The frame of a small servo: motor below, gears above, a cover at each end. x runs from the middle, heights from the servo's base, in mm.
- Seams: 7.0 (outline 40.15 × 20.15) and 23.8 (39.85 × 19.85). Upper cover's rebate: 38.85 × 18.85, 0.7 high; lower cover's lip: 0.5 high.
- Four 2 mm screws pass at 35.4 × 15.2.
- Motor 17 × 18 at x = 9.75, top 20.8; boss 4.7 × 1.2, two M1.6 holes 10.4 apart, 3.54 pinion up to 23.8.
- Pins: 1.4 at x = 1.35, foot 20.8; 1.2 at x = 10.35, foot 24.8. A 14.5 gear at 22.5 on the first meets the pinion; a hollow gear, 7 inside, covers the second up to 27.3.
- Bearing, 6 bore × 2.5, at x = −9.7, underside 24.6, 91 N.
- Potentiometer 11 square beneath it, collar 4 × 4.5, one 1.7 screw.
- Rubber grommet at the −x end, lead at 5.1; board top 2.8.
- 200,000 yearly.

Motor, pins and bearing must keep their distances, so walls and deck are one moulding. PBT-GF30 is stiff and takes up little water. The deck is 1.4 mm thick, from 20.8 to 22.2, with both rooms drafted away from it.

The short pin stands almost over the motor's axis, so a 6.4 mm hood bridges the pinion and is cut open toward the first gear. Both pins are pressed by 0.01 mm.

The bearing sits on a hollow post that the potentiometer's collar enters. At its root, 6.7 mm outside and 4.2 inside, 91 N × 3.65 mm / 25 mm³ = 13 MPa. Narrow lands between flats centre the ring and shave if the post comes out large.

A bore centres the motor's boss and a curved rib cradles the can. Eight small ribs on the upper lip crush by 0.02 mm and centre the cover. Two prongs at the lead end hold the grommet and keep the board down; a tongue above the lead squeezes the rubber.

The model, in CadQuery:

```python
"""Middle case."""

from math import cos, pi, radians, tan
import cadquery as cq

case_length = 40
case_width = 20
corner_radius = 1.5
bottom_seam, top_seam, seam_gap = 7, 23.8, 0.1
output_x = -9.7
draft_angle = 0.5  # the walls lean by this much
wall, inner_radius = 1.1, 0.4
lap_height, lap_width, lap_play = 0.5, 0.5, 0.1  # half-lap joint at both seams
register_height, register_rib_d, register_crush, register_offset = 0.7, 0.8, 0.02, 1.3  # the top seam's taller lap, whose ribs centre the cover
lead_in, small_lead_in = 0.3, 0.15
lean = tan(radians(draft_angle))
swell = (top_seam - bottom_seam) * lean
foot_size = (case_length + swell, case_width + swell, corner_radius + swell)  # outline at the bottom seam
neck_size = (case_length - swell, case_width - swell, corner_radius)  # outline at the top seam
socket_wall = 0.8
screw_pitch_x, screw_pitch_y = 35.4, 15.2
screw_places = [(sx * screw_pitch_x / 2, sy * screw_pitch_y / 2) for sx in (-1, 1) for sy in (-1, 1)]
post_radius = 1.9
screw_hole_d = 2.25
stages = {
    1: dict(module=0.3, pinion=9, wheel=47, angle=20, tips=(1.4, 0.6), thick=1.8, z=22.5, face=0.8),
    2: dict(module=0.3, pinion=11, wheel=49, angle=25, tips=(1.2, 0.8), thick=1.8, z=23.8, face=1.2),
    3: dict(module=0.4, pinion=9, wheel=36, angle=25, tips=(1.25, 0.7), thick=1.85, z=30.8, face=3.1),
    4: dict(module=0.65, pinion=9, wheel=25, angle=25, tips=(1.15, 0.7), thick=1.7, z=24.6, face=5.8),
}
centres = {n: s["module"] * (s["pinion"] + s["wheel"]) / 2 for n, s in stages.items()}
centre_pin_x = output_x + centres[4]
short_pin_x = centre_pin_x + centres[3]
motor_x = centre_pin_x + centres[1]
centre_pin_d = 1.4
centre_pin_length = 14.5
short_pin_d = 1.2
short_pin_length = 10.5
pin_top = 35.3
pin_press = 0.01
stack_float = 0.05
bearing_bore = 6
bearing_width = 2.5
land_play, across_flats, journal_flats = 0.01, 5.92, 12
shoulder_d = 6.7
lower_bearing_z = stages[4]["z"]
deck_under, deck_top, deck_rib_height, rib_wall = 20.8, 22.2, 0.6, 0.9
hood_d, hood_bore_d, hood_ceiling, hood_top = 6.4, 4.1, 24.1, 27.2
cradle_height, cradle_angle, pot_rib_length, pot_rib_height, pocket_play = 6, 100, 7, 2.5, 0.1
motor_d = 17
motor_length = 18
motor_boss_d = 4.7
motor_boss_height = 1.2
pilot_play = 0.03
motor_screw_pitch = 10.4
motor_screw_d = 1.6
motor_z = deck_under - motor_length
pot_side = 11
pot_height = 4.5
pot_collar_d = 4
pot_pilot_d = 1.45
pot_boss_d = 3.4
pot_z = deck_under - pot_height
pot_screw_x = output_x + pot_side / 2 + pocket_play + pot_boss_d / 2
lead_z = 5.1
neck_section = (5.4, 3.2)
neck_squeeze = 0.25
keeper_thickness = 3.2
fork_gap, prong_size = 6, (1.1, 0.8)
end_wall_x = -foot_size[0] / 2
neck_length = wall + pocket_play
notch_floor = lead_z - neck_section[1] / 2 + neck_squeeze
tongue_z, fork_x = 2 * lead_z - notch_floor, end_wall_x + neck_length + keeper_thickness / 2


def outline(size, z, inset=0):
    """The case's rounded outline at height z."""
    length, width, radius = size
    sketch = cq.Sketch().rect(length - 2 * inset, width - 2 * inset).vertices().fillet(radius - inset)
    return cq.Workplane("XY", origin=(0, 0, z)).placeSketch(sketch)


def room(size, inset=0):
    """The inside of the case, between its walls and screw posts."""
    length, width = size[0] - 2 * (wall + inset), size[1] - 2 * (wall + inset)
    radius = post_radius + inset
    return (
        cq.Sketch()
        .rect(length, width)
        .rarray(screw_pitch_x + 2 * radius, screw_pitch_y + 2 * radius, 2, 2)
        .rect(4 * radius, 4 * radius, mode="s")
        .reset()
        .vertices("not(<X or >X or <Y or >Y)")
        .fillet(radius)
        .reset()
        .vertices("<X or >X or <Y or >Y")
        .fillet(inner_radius + 0.1)
        .reset()
    )


def hollow(size, mouth, end):
    """A room that narrows from its mouth by the draft and is rounded at its far end."""
    far_end = room(size, lean * abs(end - mouth)).moved(cq.Location((0, 0, end - mouth)))
    space = cq.Workplane("XY", origin=(0, 0, mouth)).placeSketch(room(size), far_end).loft(ruled=True)
    return space.faces(">Z" if end > mouth else "<Z").edges().fillet(inner_radius)


def turned(points, x=0, y=0, angle=360):
    """A section of (diameter, height) points, revolved about the upright axis at (x, y)."""
    return (
        cq.Workplane("XZ", origin=(x, y, 0))
        .polyline([(d / 2, z) for d, z in points])
        .close()
        .revolve(angle, (0, 0, 0), (0, 1, 0))
    )


def boss(d, root, tip, x=0):
    """A drafted round boss, with a fillet at its root."""
    root_d, sunk = d + 4 * lean * abs(tip - root), root + (0.1 if root > tip else -0.1)
    skirt_d = root_d + 3 * lead_in
    body = turned([(0, sunk), (skirt_d, sunk), (skirt_d, root), (root_d, root), (d, tip), (0, tip)], x)
    return body.edges(cq.selectors.RadiusNthSelector(1)).fillet(lead_in)


def blind_hole(d, mouth, bottom, x=0, y=0, chamfer_size=small_lead_in):
    """A blind hole with a lead-in at its mouth."""
    step = chamfer_size if bottom > mouth else -chamfer_size
    return turned([(0, mouth), (d + 2 * chamfer_size, mouth), (d, mouth + step), (d, bottom), (0, bottom)], x, y)


def tip_d(stage, member):
    s = stages[stage]
    return s["module"] * (s[member] + 2 * s["tips"][member == "wheel"])


def journal(z, height, x=0):
    """An inner ring's seat: flats leave narrow lands to centre the ring."""
    seat = cq.Workplane("XY", origin=(x, 0, z))
    flats = seat.polygon(journal_flats, across_flats / cos(pi / journal_flats)).extrude(height)
    return seat.circle((bearing_bore - land_play) / 2).extrude(height).intersect(flats)


def first_gear_sweep():
    """The room that gear 1 needs above the deck."""
    d = tip_d(1, "wheel") + 0.5
    return turned([(0, deck_top), (d, deck_top), (d + 0.1, hood_top), (0, hood_top)], centre_pin_x)


def fork():
    """Two ribs inside the end wall run on below the seam as prongs: they hold the grommet by its grooves, and their tips hold the board down."""
    length, thickness = prong_size
    mouth, back, front = bottom_seam + lap_height, end_wall_x + wall - lead_in, fork_x - length / 2
    depth, height = front + length - back, deck_under - motor_z
    growth = 2 * height * lean
    below_wall = (
        cq.Workplane("XZ")
        .polyline([(end_wall_x, motor_z), (front, motor_z), (front - lean * (mouth - motor_z), mouth), (end_wall_x, mouth)])
        .close()
        .extrude(case_width, both=True)
    )
    rib = (
        cq.Workplane("XY", origin=(back + depth / 2, (fork_gap + thickness) / 2, motor_z))
        .rect(depth, thickness)
        .workplane(offset=height)
        .rect(depth + growth, thickness + growth)
        .loft(ruled=True)
        .cut(below_wall)
        .edges("<Z")
        .chamfer(small_lead_in)
    )
    return rib.mirror("XZ", (0, 0, 0), union=True)


rim, mouth = top_seam + register_height, bottom_seam + lap_height
post_top = lower_bearing_z + bearing_width - 0.1

# Walls, with a rebate below and a lip above
case = outline(foot_size, bottom_seam).extrude(top_seam - seam_gap - bottom_seam, taper=draft_angle)
case = case.union(outline(neck_size, rim, lap_width + lap_play).extrude(-register_height - seam_gap))
case = case.faces(">Z").edges().chamfer(small_lead_in)
case = case.cut(outline(foot_size, bottom_seam, lap_width).extrude(lap_height))

# Two ribs at each corner take up the lip's play, and so line up the bearings and pin holes of deck and cover
rib_x, rib_y = (size / 2 - lap_width + register_crush - register_rib_d / 2 for size in neck_size[:2])
rib_foot = top_seam - seam_gap
for x, y in ((rib_x, screw_pitch_y / 2 - register_offset), (screw_pitch_x / 2 - register_offset, rib_y)):
    for sx, sy in ((-1, -1), (-1, 1), (1, -1), (1, 1)):
        case = case.union(turned([(0, rib_foot), (register_rib_d, rib_foot), (register_rib_d, rim - lead_in),
                                  (register_rib_d / 4, rim), (0, rim)], sx * x, sy * y))

# Motor room and gear well, with the deck between them
case = case.cut(hollow(foot_size, mouth, deck_under))
case = case.cut(hollow(neck_size, rim, deck_top))
waist = (screw_hole_d - lean * (rim - mouth), (rim + mouth) / 2)
for x, y in screw_places:
    case = case.cut(turned([(0, mouth), (screw_hole_d, mouth), waist, (screw_hole_d, rim), (0, rim)], x, y))

# Hood over the motor pinion: open toward gear 1, it carries the short pin
case = case.union(boss(hood_d, deck_top, hood_top, short_pin_x))
case = case.cut(first_gear_sweep())
pilot_d, pilot_top = motor_boss_d + pilot_play, deck_under + motor_boss_height
case = case.cut(turned([(0, deck_under), (pilot_d + 2 * lead_in, deck_under), (pilot_d, deck_under + lead_in), (pilot_d, pilot_top),
                        (hood_bore_d, pilot_top + small_lead_in), (hood_bore_d - 0.1, hood_ceiling), (0, hood_ceiling)], motor_x))
case = case.cut(
    cq.Workplane("XY", origin=(motor_x, 0, deck_under))
    .rarray(1, motor_screw_pitch, 1, 2)
    .circle(motor_screw_d / 2 + 0.1)
    .extrude(deck_top - deck_under)
)

# Thrust face of gear 1, and the holes into which the pins are pressed; the centre pin stops on the motor's cradle
thrust_z = stages[1]["z"] - stack_float
case = case.union(
    cq.Workplane("XY", origin=(centre_pin_x, 0, deck_top)).circle(centre_pin_d / 2 + socket_wall).extrude(thrust_z - deck_top)
)
for x, d, top, length in ((centre_pin_x, centre_pin_d, thrust_z, centre_pin_length), (short_pin_x, short_pin_d, hood_top, short_pin_length)):
    case = case.cut(blind_hole(d - pin_press, top, pin_top - length, x))

# Hollow post for the lower bearing, on a cross rib
case = case.union(
    cq.Workplane("XY", origin=(output_x, 0, deck_top)).box(rib_wall, neck_size[1] - wall, deck_rib_height, centered=(True, True, False))
)
case = case.union(boss(shoulder_d, deck_top, lower_bearing_z, output_x))
case = case.union(journal(lower_bearing_z, post_top - lower_bearing_z, output_x))
case = case.cut(turned([(bearing_bore - 2 * lead_in, post_top), (bearing_bore + 2 * lead_in, post_top - 2 * lead_in),
                        (bearing_bore + 2 * lead_in, post_top)], output_x))
case = case.cut(blind_hole(pot_collar_d + 2 * pocket_play, deck_under, post_top, output_x, 0, lead_in))

# Motor cradle
cradle_d = motor_d + 2 * pocket_play
cradle = turned([(cradle_d, deck_under), (cradle_d + 0.15, deck_under - cradle_height), (cradle_d + 2 * rib_wall + 0.15, deck_under - cradle_height),
                 (cradle_d + 2 * rib_wall + 0.3, deck_under)], motor_x, angle=cradle_angle)
case = case.union(cradle.rotate((motor_x, 0, 0), (motor_x, 0, 1), 180 - cradle_angle / 2))

# Ribs that clock the potentiometer, and the boss for its screw
case = case.union(
    cq.Workplane("XY", origin=(output_x, 0, deck_under))
    .rarray(1, pot_side + 2 * pocket_play + rib_wall, 1, 2)
    .slot2D(pot_rib_length, rib_wall)
    .extrude(-pot_rib_height)
)
case = case.union(turned([(0, pot_z), (pot_boss_d - 0.1, pot_z), (pot_boss_d, deck_under), (0, deck_under)], pot_screw_x))
case = case.cut(blind_hole(pot_pilot_d, pot_z, deck_under + 0.3, pot_screw_x))

# Fork, and the tongue that squeezes the grommet's neck
case = case.union(fork())
case = case.union(
    cq.Workplane("XY", origin=(end_wall_x, 0, tongue_z)).box(wall, neck_section[0], bottom_seam - tongue_z, centered=(False, True, False))
)
case = case.union(
    cq.Workplane("XY", origin=(end_wall_x + lap_width, 0, bottom_seam))
    .box(wall - lap_width, neck_section[0], lap_height, centered=(False, True, False))
)

result = case
```
